A 15.7 kg robotic mower needs a nose piece that gives way when it touches something. It must move 10 mm back and 3 mm to either side, then return to the middle by itself.

Measured from the drive axle, the mower's middle and the ground:
- Four fixed posts, 8.6 mm thick, at (358, ±159) and (412, ±46). Fixed ribs stop at height 108.2; 25 mm washers on the posts' ends lie at 105.2.
- Two springs, 10 mm across, at height 113. They push forward from x 376 to x 404 at y ±22, with 10 N each at rest and 43 N at full stroke.
- Two magnets, 6 × 3 mm, at (384, ±50), tops at 128. The hull's floor is at 130.
- The body's lower edge, at 109 over the nose.
- Two caster stems at (382, ±104), with 16 mm collars at the height of the posts' ends.
- On the right a fixed round guard, from 58 to 117 high, with a radius of 128.5 about (271.5, -92.5). It reaches forward to x 334.
- A separate strip that carries on along the left side from x 320 and must ride along.

Stay above 60 mm and within 500 mm of the axle. It works in sun, mud and frost; 40,000 a year.

Moving back, moving sideways and self-centring can all come from one feature: a V-shaped window round each post. The springs pull the point of the V onto the post. A push from the side rides up its 45° flank, so 3 mm sideways also gives 3 mm backward, and the same magnets notice it.

The right end starts at x 346, 12 mm ahead of the fixed guard. Pushed 10 mm back and 3 mm to the left at once, an end at x 340 would run 1 to 2 mm into the guard; this one leaves 2 mm between them at full stroke.

The flat top is 2.5 mm thick and slides between the ribs and the washers with 0.5 mm of play in all. The windows are 14.7 mm wide, so the 25 mm washers can't slip through.

I mould it in ASA, which stands sunlight without paint. The face is 3.5 mm thick for knocks, but thins to 1.7 mm at the lower edge, where a shallow scoop is cut into it. A chamfer leads into the flat top. Open pockets hold the springs' front ends, and two posts carry the magnets up to 2 mm under the floor.

On the left a tongue reaches 18 mm behind the seam. The side strip is bonded over it, so both move as one.

CAD program (CadQuery, mm):

```python
"""Bumper."""

import math
from itertools import accumulate
import cadquery as cq


def lean(height, draft):
    """How far a drafted wall leans over its height."""
    return abs(height) * math.tan(math.radians(draft))


def both(places):
    """The places and their mirror images on the other side of the mower."""
    return [(x, side * y) for x, y in places for side in (1, -1)]


def rect(x0, x1, y0, y1):
    return [(x0, y0), (x1, y0), (x1, y1), (x0, y1)]


def panel(at, length, width):
    return rect(at[0] - length / 2, at[0] + length / 2, at[1] - width / 2, at[1] + width / 2)


COVER = 2.5
DRAFT, FINE = 1.5, 0.6  # degrees on walls; on ribs, bosses and bores
BOSS = 8.6
BUMPER_SEAM, SEAM_GAP = 320, 1.5  # where the side strip ends and the bumper begins
BUMPER_Z0, BUMPER_Z1, BUMPER_CHAMFER = 68, 108, 7
BUMPER_TRAVEL, BUMPER_SWAY = 10, 3  # backward, and to each side
BUMPER_PLAN = [(300, -215), (345, -212), (404, -200), (445, -174), (469, -131), (481, -72), (485, 0), (481, 72), (470, 132), (447, 176), (408, 205), (350, 219), (300, 221.5)]
BUMPER_SCOOP = (-165, 68, 85, 1.8)  # from and to across, its top, its depth
BUMPER_BEVEL = [(338, -216), (356, -216), (356, -212.8), (338, -209.7)]  # at its right end
SHELF = [(250, -240), (346, -240), (346, -204.5), (351, -199), (351, -184), (342, -146), (409, -135), (409, -75), (372, -64), (372, 64), (409, 75), (409, 135), (342, 146),
         (BUMPER_SEAM + SEAM_GAP, 185), (BUMPER_SEAM + SEAM_GAP, 240), (250, 240)]  # what is cut from behind its top; x 346 keeps its right end off the fixed guard at full stroke
BUMPER_GUIDES = both([(358, 159), (412, 46)])
BUMPER_MAGNETS = both([(384, 50)])
BUMPER_SPRINGS = both([(376, 22)])
BUMPER_SPRING_L = 28
BUMPER_SPRING_D = 10
SPRING_CUP = 6
BUMPER_SPRING_Z = BUMPER_Z1 + BUMPER_SPRING_D / 2 + 0.1
MAGNET_D, MAGNET_H, MAGNET_SEAT, BUMPER_MAGNET_TOP = 6, 3, 6.2, 128  # the magnets are glued into their seats
STRIP_PLAN = [(345, 220), (280, 221.8), (205, 221.5), (120, 216)]
STRIP_WALL = 2
STRIP_LAP = 18


def outline(corners, z, grow=0.0):
    """A closed wire through corners (x, y), counter-clockwise, moved outward by grow."""
    spots, points = [cq.Vector(*c) for c in corners], []
    for k, spot in enumerate(spots):
        a, b = (spot - spots[k - 1]).normalized(), (spots[(k + 1) % len(spots)] - spot).normalized()
        reach = grow / (1 + a.dot(b))
        points.append((spot.x + (a.y + b.y) * reach, spot.y - (a.x + b.x) * reach))
    return cq.Workplane("XY", origin=(0, 0, z)).polyline(points).close().val()


def blend(*wires):
    """A solid with straight flanks through the wires."""
    return cq.Workplane(obj=cq.Solid.makeLoft(list(wires), True))


def moved(points, grow):
    """Points of a counter-clockwise curve in a plane, moved outward by grow."""
    spots = [cq.Vector(*p) for p in points]
    before, after = spots[:1] + spots[:-1], spots[1:] + spots[-1:]
    ways = [sum((v.normalized() for v in (p - a, b - p) if v.Length > 0), cq.Vector()).normalized() for a, p, b in zip(before, spots, after)]
    return [(p.x + t.y * grow, p.y - t.x * grow) for p, t in zip(spots, ways)]


def curve(points, z, grow, corners):
    """A spline along the points at height z, moved outward by grow and closed by straight lines through the corners."""
    marks = [0.0, *accumulate(math.dist(a, b) for a, b in zip(points, points[1:]))]
    section = cq.Workplane("XY", origin=(0, 0, z)).spline(moved(points, grow), parameters=marks)
    for x, y in corners:
        section = section.lineTo(x, y)
    return section.close().val()


def pad(corners, z0, z1, draft, grow=0.0):
    """A solid on the outline from z0 to z1, which narrows toward z1 by its draft."""
    return blend(outline(corners, z0, grow), outline(corners, z1, grow - lean(z1 - z0, draft)))


def post(d, tip, root, at):
    """A boss of diameter d at its tip, which widens toward its root."""
    height = tip - root
    return cq.Workplane(obj=cq.Solid.makeCone(d / 2 + lean(height, FINE), d / 2, height, cq.Vector(*at, root), cq.Vector(0, 0, 1)))


def bumper_form(plan, inset, foot, behind):
    """The bumper's section along its plan: an upright face, a chamfer and a flat top."""
    face, top = BUMPER_Z1 - BUMPER_CHAMFER, BUMPER_Z1 - min(inset, COVER)
    levels = [(foot, -inset), (face - inset * 0.4, -inset - lean(face - foot, 2)), (top, -inset * 0.6 - BUMPER_CHAMFER - 1)]
    return blend(*[curve(plan, z, grow, behind) for z, grow in levels])


def strip_face(inset):
    """All that lies behind the side strip's face, or so far inside it."""
    top = BUMPER_Z1 - inset
    levels = (60, 0.2), (top - BUMPER_CHAMFER + inset * 0.6, -0.9), (top + 2, -BUMPER_CHAMFER - 3)
    return blend(*[curve(STRIP_PLAN, z, grow - inset, [(120, 190), (345, 190)]) for z, grow in levels])


def guide_window(x, y):
    """The springs centre its V on the post; a push from the side rides up a flank, and so draws the bumper back as well."""
    r = BOSS / 2 + 0.04
    half, apex, end = r + BUMPER_SWAY, x - r * math.sqrt(2), x + r + BUMPER_TRAVEL
    return (
        cq.Workplane("XY", origin=(0, 0, 100))
        .polyline([(apex, y), (apex + half, y - half), (end, y - half), (end, y + half), (apex + half, y + half)])
        .close()
        .extrude(12)
        .edges("|Z and (not <X)").fillet(2)
        .edges("<X").fillet(r - 1)
    )


(y0, y1, top, depth), root = BUMPER_SCOOP, BUMPER_Z0 + STRIP_WALL + 0.6
tongue = pad(rect(BUMPER_SEAM - STRIP_LAP, BUMPER_SEAM + 6, 212, 225), root, BUMPER_Z1 - BUMPER_CHAMFER - 3, DRAFT).intersect(strip_face(STRIP_WALL))
relief = pad(rect(BUMPER_SEAM, BUMPER_SEAM + SEAM_GAP + 0.5, 205, 225), root, BUMPER_Z0 - 1, -DRAFT).intersect(strip_face(STRIP_WALL))  # the core's draft under the tongue
scoop = (
    cq.Workplane("XY", origin=(420, y0, BUMPER_Z0 - 1))
    .box(80, y1 - y0, top - BUMPER_Z0 + 1, centered=False)
    .cut(blend(*[curve(BUMPER_PLAN, z, grow, [(290, 0)]) for z, grow in ((BUMPER_Z0 - 2, -depth - 0.2), (top + 1, -0.1))]))
)

bumper = (
    bumper_form(BUMPER_PLAN, 0, BUMPER_Z0, [(290, 0)])
    .cut(pad(SHELF, BUMPER_Z0 - 2, BUMPER_Z1 + 1, -FINE))
    .cut(pad(BUMPER_BEVEL, BUMPER_Z0 - 2, BUMPER_Z1 + 1, -2))
    .union(tongue)
    .cut(relief)
    .cut(bumper_form(BUMPER_PLAN, 3.5, BUMPER_Z0 - 1, [(280, 0)]))
    .cut(scoop)
)

for x, y in BUMPER_SPRINGS:  # cups for their front ends
    cup = panel((x + BUMPER_SPRING_L - SPRING_CUP / 2, y), SPRING_CUP, BUMPER_SPRING_D + 0.8)
    pocket = pad(cup, BUMPER_Z1, 125, -FINE)
    bumper = bumper.union(pad(cup, BUMPER_Z1 - 1, BUMPER_SPRING_Z + 4, FINE, 2).cut(pocket.translate((-3, 0, 0))).cut(pocket))

for at in BUMPER_MAGNETS:
    seat = cq.Workplane("XY", origin=(*at, BUMPER_MAGNET_TOP - MAGNET_H)).circle(MAGNET_SEAT / 2).extrude(10)
    bumper = (
        bumper.union(post(MAGNET_D + 4, BUMPER_MAGNET_TOP, BUMPER_Z1 - 1, at))
        .cut(seat)
        .cut(post(MAGNET_D, BUMPER_MAGNET_TOP - MAGNET_H - 2, 100, at))
    )

for at in BUMPER_GUIDES:
    bumper = bumper.cut(guide_window(*at))

result = bumper
```
